The cover closes a vane pump for cream, takes in the mix and sends it to a whipping tube.

Datum: pump axis, top of the port disc; x right, y back. The disc's ports lie under (−12,4.5), inlet, and (12,4.5), outlet. An O-ring 36 × 2 seals against the disc. Two M6 studs rise at ±(17.7,17.7).

The whipping tube enters level from the front, with its axis at x 12, height 13.5, and its end at y −10.5. It is 20 mm across, but 17.9 mm over the last 7.5 mm, where it carries an O-ring. A 4 mm upright pin at (21.5,−21.5) locks it. An air regulator plugs in from above at the inlet, 11.9 mm across and 14 mm long, held by an M4 shoulder screw at (−12,20.5).

Pressure is 6 bar, and 25 bar if the tube blocks. The cover is brushed out daily with disinfectant. Yearly need 1,500.

Four connections meet here, and every passage must be brushed. So the cover is one milled block of stainless 304, 56 × 56 × 27 mm, with straight drillings only. The flat sides make clamping easy and give the tube a square face to enter.

Both ports continue as 6 mm holes. The outlet meets an 8 mm duct from the front, which runs 3.5 mm past its centre.

The tube's socket is 18 mm in bore for the O-ring. Its first 10 mm are opened to 20.2 mm, and the pin hole lies in that part, so the O-ring goes in without rubbing on the hole's edge. The regulator's seat is 12 mm across and 14.5 mm deep, with a lead-in.

The groove below is 1.6 mm deep, which squeezes the 2 mm ring by 20%. At 25 bar the cover lifts with 2.5 MPa × 1,257 mm² = 3.1 kN, shared by the two studs.

The part in FreeCAD (millimetres):

```python
"""Pump cover."""

from math import cos, radians, sin
import FreeCAD as App
import Part
from FreeCAD import Vector

M6_CLEAR = 6.6
PASSAGE = 6
DUCT = 8
DUCT_PAST = 3.5
COVER_W = 56
COVER_H = 27
COVER_R = 3
BOLT_R = 25
PORT_AT = (12, 4.5)
FACE_GROOVE = 40
GROOVE_W = 2.7
GROOVE_DEPTH = 1.6
SOCKET_D = 18
SOCKET_L = 18
END_PLAY = 0.5
MOUTH_D, MOUTH_L, LEAD_IN = 20.2, 10, 0.5  # the wide mouth keeps the O-ring off the pin hole
PIN_HOLE = 4.2
PIN_X = 9.5
PIN_IN = 6.5
PLUG_D = 12
PLUG_L = 14
BAYONET_Y = 16
BAYONET_TAPPED = 8

Y = Vector(0, 1, 0)


def polar(radius, *angles):
    return [(radius * cos(radians(a)), radius * sin(radians(a))) for a in angles]


PUMP_STUDS = polar(BOLT_R, 45, 225)
INLET_AT, BAYONET_AT = (-PORT_AT[0], PORT_AT[1]), (-PORT_AT[0], PORT_AT[1] + BAYONET_Y)
COVER_PIN = (PORT_AT[0] + PIN_X, PIN_IN - COVER_W / 2)


def hole(at, diameter, depth=COVER_H):
    """A drilling down from the top of the cover."""
    return Part.makeCylinder(diameter / 2, depth, Vector(*at, COVER_H - depth))


face_groove = Part.makeCylinder(FACE_GROOVE / 2, GROOVE_DEPTH).cut(
    Part.makeCylinder(FACE_GROOVE / 2 - GROOVE_W, GROOVE_DEPTH)
)

plug_bore = hole(INLET_AT, PLUG_D, PLUG_L + END_PLAY).fuse(
    Part.makeCone(
        PLUG_D / 2, PLUG_D / 2 + LEAD_IN, LEAD_IN, Vector(*INLET_AT, COVER_H - LEAD_IN)
    )
)

port = Part.makeCylinder(PASSAGE / 2, COVER_H / 2, Vector(*PORT_AT, 0))

outlet = Vector(PORT_AT[0], -COVER_W / 2, COVER_H / 2)
duct = Part.makeCylinder(DUCT / 2, COVER_W / 2 + PORT_AT[1] + DUCT_PAST, outlet, Y)
tube_socket = Part.makeCylinder(SOCKET_D / 2, SOCKET_L, outlet, Y).multiFuse([
    Part.makeCylinder(MOUTH_D / 2, MOUTH_L, outlet, Y),
    Part.makeCone(
        SOCKET_D / 2 + LEAD_IN, SOCKET_D / 2, LEAD_IN, outlet + Vector(0, MOUTH_L, 0), Y
    ),
])

cover = Part.makeBox(COVER_W, COVER_W, COVER_H, Vector(-COVER_W / 2, -COVER_W / 2, 0))
upright = [e for e in cover.Edges if e.BoundBox.ZLength > COVER_H / 2]
cover = cover.makeFillet(COVER_R, upright)

for cutter in [
    *[hole(at, M6_CLEAR) for at in PUMP_STUDS],
    hole(INLET_AT, PASSAGE),
    hole(COVER_PIN, PIN_HOLE),
    hole(BAYONET_AT, 4, BAYONET_TAPPED),
    face_groove,
    plug_bore,
    port,
    duct,
    tube_socket,
]:
    cover = cover.cut(cutter)

result = cover.removeSplitter()
Part.show(result)
```
